In front of a vacuum robot's suction mouth a soft lip must keep the air flowing along the floor and still let crumbs in. Datum: the front edge of the mouth's cover, in line with the middle one of its five holes; distances run back from there, heights from the floor, with the roller drawn 1 mm clear of it. In use cover and roller sink together, about a pivot 98 back and 22 up, until the roller lies on the floor.

- Carrier: the cover's flat underside, 10.5 mm up and 2 thick. Five holes, 37.2 apart, 2.4 back, are 2.4 mm across for the first 1.1 and 3.2 above that. Over them 15 mm of height is free, as far as a wall 3.5 back. The lip must be replaceable without tools or glue.
- The mouth is 153 mm wide and opens from 8.3 back. Behind it turns a roller of 42 mm, its axis 28 back and 22 up.
- A fixed panel lies 1.5 ahead of the datum. Sideways there is room to ±90.
- Crumbs of 3 mm pass underneath; bigger ones push the lip back, only where they hit.
- Constant rubbing on carpet. 50,000 a year.

The lip rubs on carpet and bends all day, so I mould it in TPU, which resists wear and tears less easily than soft rubber. It is 162 mm long, a little more than the mouth.

The blade curves back from its root to a tip drawn 9.2 back and 4.8 above the floor. Small crumbs pass below it, and anything larger meets a slope that it can push up. When the roller sinks its 1 mm onto a hard floor, the tip, 88.8 ahead of the pivot against the roller's 70, sinks 1 × 88.8 / 70 = 1.3. That leaves 3.5, so a crumb of 3 mm passes with 0.5 to spare; a tip drawn at 3.8 would leave 2.5 and stop it. Eight slits, 1 mm wide, divide the blade into nine segments at 18.6, the outer two cut short to 15.4, so one crumb lifts one segment and the rest keep the air in. The slits end below the root strip, which stays whole and 5 mm wide against the cover.

Five studs grow from the strip, each over the middle of a segment or, at the two ends, 1.1 outside it. They are 2.4 across with a small collar of 3.1 that is pulled through the hole and snaps out in its wider part. A stud that ended level with the cover's top would leave nothing to pull, so each has a tail on its end, 10 mm long, which takes up 10 of the 15 mm free above the cover. It is 2 thick at its foot, 0.1 clear of the wall behind, and tapers to 1.6, so that it slips past the wall when the cover goes on. The tip stays about 3 mm ahead of the roller at rest.

The part in build123d (millimetres):

```python
"""Flap. x runs across, y back and z up from the floor; the brief's datum is at x = -5, y = 80."""

import math
from build123d import *

BELLY_Z = 10.5
HEAD_X = -5
HEAD_W = 160
HEAD_Y0 = 80
HEAD_X0, HEAD_X1 = HEAD_X - HEAD_W / 2, HEAD_X + HEAD_W / 2
HOOD_Z = 12.7
FLAPS = 9
FLAP_PITCH = 18.6
PEG_X = [HEAD_X + 2 * FLAP_PITCH * k for k in range(-2, 3)]
PEG_D = 2.4
PEG_SEAT_Z = BELLY_Z + 1.1
FLAP_PEG_Y = 82.4
TAIL_D, TAIL_END_D, TAIL_L = 2, 1.6, 10  # tapered, to pass the wall behind


def outline(points, r=0):
    """A polygon with rounded corners; a point may carry its own radius."""
    with BuildSketch() as sketch:
        flat = [p[:2] for p in points]
        turn = sum(a[0] * b[1] - a[1] * b[0] for a, b in zip(flat, flat[1:] + flat[:1]))
        Polygon(*flat[:: 1 if turn > 0 else -1], align=None)
        for p in points:
            if radius := p[2] if len(p) > 2 else r:
                fillet(sketch.vertices().sort_by_distance((*p[:2], 0))[0], radius)
    return sketch.face()


def rect(x0, x1, y0, y1, r=0):
    return outline([(x0, y0), (x1, y0), (x1, y1), (x0, y1)], r)


def curved(*path):
    """A closed profile: a point is a corner, a pair of points an arc through the first to the second."""
    edges, here = [], path[0]
    for step in (*path[1:], path[0]):
        arc = isinstance(step[0], tuple)
        there = step[1] if arc else step
        if math.dist(here, there) > 1e-6:
            edges.append(Edge.make_three_point_arc(here, *step) if arc else Edge.make_line(here, there))
        here = there
    return Face(Wire(edges))


def shrunk(face, by):
    return Face(face.outer_wire().offset_2d(-by, kind=Kind.INTERSECTION)) if by else face


def tiers(*rows):
    """A ruled loft through (sketch, z) rows."""
    return Solid.make_loft([Pos(0, 0, z) * face.outer_wire() for face, z in rows], ruled=True)


def pad(face, z0, z1, draft=0.0):
    if draft:
        return tiers((face, z0), (shrunk(face, abs(z1 - z0) * math.tan(math.radians(draft))), z1))
    return Solid.extrude(Pos(0, 0, z0) * face, (0, 0, z1 - z0))


def box(x0, x1, y0, y1, z0, z1, r=0, draft=0.0):
    (x0, x1), (y0, y1), lean = sorted((x0, x1)), sorted((y0, y1)), abs(z1 - z0) * math.tan(math.radians(draft))
    if not draft:
        return pad(rect(x0, x1, y0, y1, r), z0, z1)
    return tiers((rect(x0, x1, y0, y1, r), z0), (rect(x0 + lean, x1 - lean, y0 + lean, y1 - lean, r and r - lean), z1))


def turned(*profile, at=(0, 0)):
    """A (radius, z) profile revolved about z."""
    return Pos(*at) * Solid.revolve(Plane.XZ * curved(*profile), 360, Axis.Z)


def across(face, x0, x1):
    """A (y, z) profile extruded along x."""
    return Solid.extrude(Plane.YZ.offset(x0) * face, (x1 - x0, 0, 0))


def join(*features):
    add(list(features))


def cut(*features):
    add(list(features), mode=Mode.SUBTRACT)


FLAP_ROOT, FLAP_TIP = (HEAD_Y0 - 0.2, HEAD_Y0 + 4.8), (89.2, 4.8)  # the tip sinks 1.3 in use, and still clears a crumb of 3


def pegs(y):
    """Studs that snap into the mouth's cover, each with a tail to pull it by."""
    r, top = PEG_D / 2, HOOD_Z - 0.2
    return [turned((0, BELLY_Z - 1), (r, BELLY_Z - 1), (r, PEG_SEAT_Z), (r + 0.35, PEG_SEAT_Z), (r + 0.35, PEG_SEAT_Z + 0.3), (r, top),
                   (TAIL_D / 2, top), (TAIL_END_D / 2, top + TAIL_L), (0, top + TAIL_L), at=(x, y))
            for x in PEG_X]


(y, z), (front, rear), root = FLAP_TIP, FLAP_ROOT, BELLY_Z - 1.3
with BuildPart() as part:
    add(across(curved((front, BELLY_Z), (front + 0.5, root), ((82.8, 6.9), (y, z)), (y + 0.3, z + 1.4), ((84, 8), (front + 2.5, root)), (rear, root),
                      (rear, BELLY_Z)), HEAD_X0 - 1, HEAD_X1 + 1))
    cut(*[Pos(HEAD_X + (k - FLAPS / 2) * FLAP_PITCH, 0) * box(-0.5, 0.5, 70, 100, 0, root + 0.1) for k in range(1, FLAPS)])
    join(*pegs(FLAP_PEG_Y))

result = part.part
```
